A benchtop dispensing robot has side covers that come off for service. This part holds the rear edge of a cover's deck against the rear panel.

Datum: the line where the deck's underside meets the panel's inner face, at the part's middle.

- The deck is 1.5 mm mild steel; the part stays on it for good.
- The 1.5 mm panel has two 4.5 mm holes for M4 screws, 15 mm each side of the middle and 10 mm below the datum.
- Screws go in from behind the panel. Nobody can hold a nut inside.
- A fixed cross member lies 19.5 mm below the deck. The cover slides forward over it when removed.
- The only load is the screws' pull.
- Dry indoor use, painted with the cover.
- 600 a year.

The part has to join a horizontal sheet to a vertical one, so it is a plain angle. I use 1.5 mm DC01, the same kind of steel as the deck, because it spot-welds well and takes the same powder coat. It is laser cut and bent once, which needs no tool of its own.

The top flange is 20 mm deep. The bend takes 3 mm of that and leaves 17 mm flat for the welds. The upright flange is 18 mm high, so it passes 1.5 mm above the cross member when the cover slides.

Two 5.4 mm holes take M4 clinch nuts, since no spanner reaches inside. They lie 10 mm down, clear of the bend and 8 mm from the free edge. At 60 mm long, the lug runs 15 mm past each hole's centre.

The model, in CadQuery:

```python
"""Cover lug. Spot-welded under a side cover's deck; two screws draw it against the rear panel"""

import cadquery as cq

SIDES = (-1, 1)
CLINCH_HOLE = {3: 4.2, 4: 5.4}

SHEET, BEND_R = 1.5, 1.5
COVER_LUG_L, COVER_LUG_W, COVER_LUG_H = 60, 20, 18  # under the deck's rear edge
COVER_LUG_SCREWS = [(s * 15, -10) for s in SIDES]

lug = (
    cq.Workplane("YZ")
    .polyline([
        (0, -COVER_LUG_H),
        (0, 0),
        (-COVER_LUG_W, 0),
        (-COVER_LUG_W, -SHEET),
        (-SHEET, -SHEET),
        (-SHEET, -COVER_LUG_H),
    ])
    .close()
    .extrude(COVER_LUG_L / 2, both=True)
    .edges("|X and >Y and >Z")
    .fillet(BEND_R + SHEET)
    .edges(cq.selectors.NearestToPointSelector((0, -SHEET, -SHEET)))
    .fillet(BEND_R)
)

screw_holes = (
    cq.Workplane("XZ")
    .pushPoints(COVER_LUG_SCREWS)
    .circle(CLINCH_HOLE[4] / 2)
    .extrude(SHEET)
)

result = lug.cut(screw_holes)
```
